A small chemical pump has an impeller that spins on a fixed spindle inside a closed plastic cup. The spindle hangs from the cup and keeps the impeller from coming off.

Datum: the face of the cup's boss, z pointing out of the cup toward the inlet.
- The boss has a blind hole, 3.37 mm across and 5.7 mm deep, in glass-filled polypropylene that cracks if overstressed.
- The impeller's carbon bush has a 4.05 mm bore and is 20.7 mm long. It needs about 0.3 mm of end play.
- Thrust toward the inlet: up to 20 N, at 10,000 rpm.
- Liquid enters past the spindle's free end, where the impeller's vanes leave a circle of 13 mm clear.
- It runs wet in pesticide and fertiliser and is never greased.
- 40,000 a year.

Fertiliser is salty, so I use 316 stainless steel. The shape is a pin with a head, which cold heading makes with almost no waste; the running surface is then ground.

The shank is 4 mm across and 21 mm long between boss and head. With a 20.7 mm bush that leaves 0.3 mm of end play. The head is 7 mm across and 1.6 mm thick. It carries 20 N on 26 mm², or 0.8 MPa, and still leaves a 3 mm ring open all round, inside the vanes.

The other end steps down to 3.4 mm, and the step seats on the boss, so the depth needs no gauge. This tip is knurled. Its ridges hold in the plastic with a light press, where a plain pin would need a tighter hole that could crack the boss. It is 5.4 mm long with a chamfer, and stops 0.3 mm short of the hole's end.

The model, in FreeCAD:

```python
"""Pump spindle. Here z points into the cup, against the brief's z, and the boss's face is at z = 52.8."""

import FreeCAD as App
import Part
from FreeCAD import Vector


def spun(profile):
    """A profile of (r, z) turned about the z axis."""
    points = [Vector(r, 0, z) for r, z in profile]
    face = Part.Face(Part.makePolygon(points + points[:1]))
    return face.revolve(Vector(0, 0, 0), Vector(0, 0, 1), 360)


SPINDLE = [(0, 30.2), (3.5, 30.2), (3.5, 31.8), (2, 31.8), (2, 52.8), (1.7, 52.8), (1.7, 57.9), (1.4, 58.2), (0, 58.2)]  # knurled tip

result = spun(SPINDLE)
Part.show(result)
```
